- Idle roller at the end of a sprung arm, round which a paper label web turns back.
- Fixed upright axle: 10 mm diameter, with 107.2 mm between its shoulder and end cap.
- Bearings: two sealed 6800, 10 × 19 × 5 mm.
- Web: 92 mm high, running at up to 40 m/min with frequent starts and stops. Its two runs pull with about 10 N each.
- Two plastic collars, each 6 mm wide with a 45.2 mm bore, slide along the roller and are fixed at the web's edges.
- One to a machine, 200 a year.

The roller must hold the 92 mm web and a 6 mm collar at each edge, 104 mm in all. At 107 mm long it does so, and keeps 0.2 mm of end play on its axle.

It is turned from 6061 aluminium bar, which keeps it light for the starts and stops: about 0.4 kg. A 16 mm hole goes right through. Each end is bored to 18.99 mm, 5 mm deep, so a bearing presses in flush against a 1.5 mm shoulder.

The outside is 45 mm, plain from end to end, so that the collars can slide to any web height. Strength doesn't set that diameter; the web's 20 N is nothing to a wall of 14.5 mm. At 40 m/min the roller turns at 40 / (π × 0.045) = 283 rpm, which is slow for these bearings.

The model, in build123d:

```python
"""Dancer roller."""

from build123d import *

LEAD_IN = 0.5
TIGHT = 0.01
BEARINGS = {6800: (10, 19, 5), 6001: (12, 28, 8), 6002: (15, 32, 9), 2202: (15, 35, 14), 6803: (17, 26, 5)}  # bore, outside, width
SEAT = {number: outside - TIGHT for number, (_, outside, _) in BEARINGS.items()}
WEB_H = 92
DANCER_D = 45
ROLLER_H = WEB_H + 15


def section(steps, bores=(), z=0, edge=LEAD_IN):
    """Half section of a turned piece from z upward. steps and bores are (diameter, length); both ends are chamfered."""
    def contour(rows, way):
        points, at = [], z
        for d, length in rows:
            points += [(d / 2, at), (d / 2, at + length)]
            at += length
        (r0, z0), (r1, z1) = points[0], points[-1]
        start = [(r0 + way * edge, z0), (r0, z0 + edge)] if r0 and edge else [(r0, z0)]
        end = [(r1, z1 - edge), (r1 + way * edge, z1)] if r1 and edge else [(r1, z1)]
        return start + points[1:-1] + end

    with BuildSketch(Plane.XZ) as sketch:
        Polygon(*contour(steps, -1), *contour(bores or [(0, sum(length for _, length in steps))], 1)[::-1], align=None)
    return sketch.sketch


d = DANCER_D
length = ROLLER_H
bearing = 6800

_, outside, width = BEARINGS[bearing]
with BuildPart() as part:
    revolve(section([(d, length)], [(SEAT[bearing], width), (outside - 3, length - 2 * width), (SEAT[bearing], width)]), Axis.Z)

result = part.part
```
